This track sits on the room side of an outward-opening cabin door, near its top. With a swinging arm it stops the door at 95° and holds it there in gusts, until someone pulls the arm aside with a cord. Doors are hinged left or right, and I want one part for both. We use 1050 a year.

Datum: hinge axis, door shut; x along the door, y into the room; heights below the frame's top rail.

- Door: flat back at y 62, top edge 30 mm below the rail.
- Arm: 320 mm between centres, pivoting on the frame at x 200, y 83. Its underside is 10.4 mm below the rail, and the head of its pivot screw reaches 16 mm below.
- Arm's free end: a screw pointing down, with a 12 mm shoulder from 10.4 to 25.4 mm below the rail, then a 16 mm head. It stands at x 520 with the door shut, and x 201 at 95°.

Wind puts 3.0 kN on the arm, either way. Weather reaches the track when the door is open.

The screw needs a level slot, and the door offers only an upright back, so the track is an angle, 50 x 50 x 5 mm. Its upright leg laps the door's back by 38 mm for welding. The level leg lies 18 to 23 mm below the rail, within the screw's shoulder and 2 mm under the pivot's head.

It is S235 stock, sawn to 389 mm, with a milled slot 12.4 mm wide and 351 long. Against the weather, it is painted with the door after welding. One end of the slot stops the door at 95°, at 3000 / (12 x 5) = 50 MPa on the edge.

Against shutting, that end has a notch, 5.5 mm deep and 15.4 mm wide, toward the door. At 95° the arm points about 20° toward the door. Once the screw is 4.5 mm into the notch, wind that pushes the door shut therefore presses it home and locks it, without a spring. Pulling the arm aside frees it.

The other end has the same notch, so one track serves both hands. With the door shut, the screw's edge stops 4 mm short of it.

The notches are 3 mm wider than the slot, toward the track's middle. While the arm stands still, a shutting door moves 5.5 x 83 / 201 = 2.3 mm along the screw as the screw goes 5.5 mm in. A notch as wide as the slot has only 0.4 mm of play: its corner meets the screw about 3 mm in and can push it out again, and the door slams. With 3.4 mm of play the screw goes home. The door then comes back to about 93° before the notch holds it.

The stock's root radius of 7 mm, which the model leaves out, sets the depth. At the height of the screw's head, the root stands 1.7 mm out from the upright leg. With the screw home, its head stays 2.3 mm from that leg, 0.6 mm clear of the root. In a notch 7 mm deep, the root stops the head 0.9 mm before the screw is home.

The model, in OpenSCAD:

```openscad
// Stay track. The solid's x counts from its middle, which is 370.4 from the hinge axis;
// y from a line 19 inside that axis; z up from the top of the level leg, 18 below the rail.

$fn = 96;

SKIN_Y = -7;
LEAF_T = 50;
LEAF_BACK = SKIN_Y + LEAF_T;
HINGE_Y = -19;
DOOR_SWING = 95;
STAY_X = 200;
STAY_Y = 64;
STAY_L = 320;
STAY_SCREW_D = 12;
TRACK_LEG = 50;
TRACK_T = 5;
TRACK_NOTCH = 5.5;  // keeps the slider's head off the stock's root radius of 7, which isn't drawn
NOTCH_EXTRA = 3;  // a shutting leaf moves 2.3 along the slider while that goes in
SLOT_END = STAY_X + STAY_L + 20;  // with the leaf shut, the slider stops short of the spare notch
eps = 0.01;

// An equal angle with its heel at the origin and its legs toward +x and -y.
module angle_section(leg, wall) {
    polygon([[0, 0], [0, -leg], [wall, -leg], [wall, -wall], [leg, -wall], [leg, 0]]);
}

// How far along the open leaf the slider stands from the hinge.
function stay_open(swing) =
    let (
        reach = STAY_Y - HINGE_Y,
        along = STAY_X * cos(swing) - reach * sin(swing),
        across = STAY_X * sin(swing) + reach * cos(swing) - reach
    )
    along + sqrt(pow(STAY_L, 2) - pow(across, 2));

// Notched toward the leaf at both ends, so that one track serves either hand.
module track_slot(swing) {
    r = STAY_SCREW_D / 2 + 0.2;
    end = (SLOT_END - stay_open(swing) + STAY_SCREW_D) / 2;

    // The corners between slot and notches are rounded by 0.5.
    offset(r = -0.5) offset(delta = 0.5) {
        hull()
            for (x = [r - end, end - r])
                translate([x, STAY_Y]) circle(r);
        for (side = [-1, 1])
            hull()
                for (x = [end - r - NOTCH_EXTRA, end - r], y = [STAY_Y - TRACK_NOTCH, STAY_Y])
                    translate([side * x, y]) circle(r);
    }
}

swing = DOOR_SWING;

difference() {
    rotate([90, 0, 90])
        linear_extrude(round(SLOT_END - stay_open(swing)) + 50, center = true)
            translate([LEAF_BACK, 0]) angle_section(TRACK_LEG, TRACK_T);
    translate([0, 0, -TRACK_T - eps])
        linear_extrude(TRACK_T + 2 * eps) track_slot(swing);
}
```
